Each door of a robot's cabinet swings on an upright 16 mm shaft. This piece holds the shaft's lower bearing on the cabinet's frame.
- Bearing: a plastic bush, 18 mm outside and 12 mm long with its flange, pressed in from above; the flange, 24 mm across and 1 mm thick, lies on the top face.
- Frame: a steel tube, 40 mm high, whose flat side is 15 mm from the shaft's axis. The top face must be level with the tube's top.
- A sheet cover leaves a radius of 15.5 mm free round the axis.
- Load: about 70 N downwards from door and shaft, and 100 N sideways from a hand.
- The shaft ends 11 mm below the top face.
- 400 a year, painted with the frame.

The loads are small; what matters is a true bore after joining. I turn the sleeve from S235 bar, which welds to the tube, and ream the 18 mm bore once it is welded in, so that heat cannot leave the bush tight. The bore is plugged while the frame is painted: a coat of 0.06 mm would narrow it by 0.12 mm, and the bush would be tight after all.

An outside diameter of 30 mm brings the sleeve just up to the tube's side. It needs no bracket, and it stays 0.5 mm clear of the cover. The wall is then 6 mm, stiff enough to stay nearly round under the weld. The top face also bears the bush's 24 mm flange fully.

The bush needs only 11 mm of depth below its flange, but the sleeve is 40 mm long, as high as the tube, so that the weld can run along its height. The bore goes straight through the sleeve, which gives the reamer room below the bush. Chamfers of 0.5 mm at both ends lead the bush in.

The model, in build123d:

```python
"""Pivot sleeve."""

from build123d import *

LOW = (Align.CENTER, Align.CENTER, Align.MIN)
LEAD_IN = 0.5
TUBE_W = 30
TUBE_H = 40
UPRIGHT_X = 320
LINK_X = 350
SHAFT_BUSH = (16, 18, 12, 24, 1)
SLEEVE_D = 2 * (LINK_X - UPRIGHT_X) - TUBE_W

with BuildPart() as sleeve:
    Cylinder(SLEEVE_D / 2, TUBE_H, align=LOW)
    Cylinder(SHAFT_BUSH[1] / 2, TUBE_H, align=LOW, mode=Mode.SUBTRACT)
    chamfer(sleeve.edges().filter_by(GeomType.CIRCLE), LEAD_IN)

result = sleeve.part
```
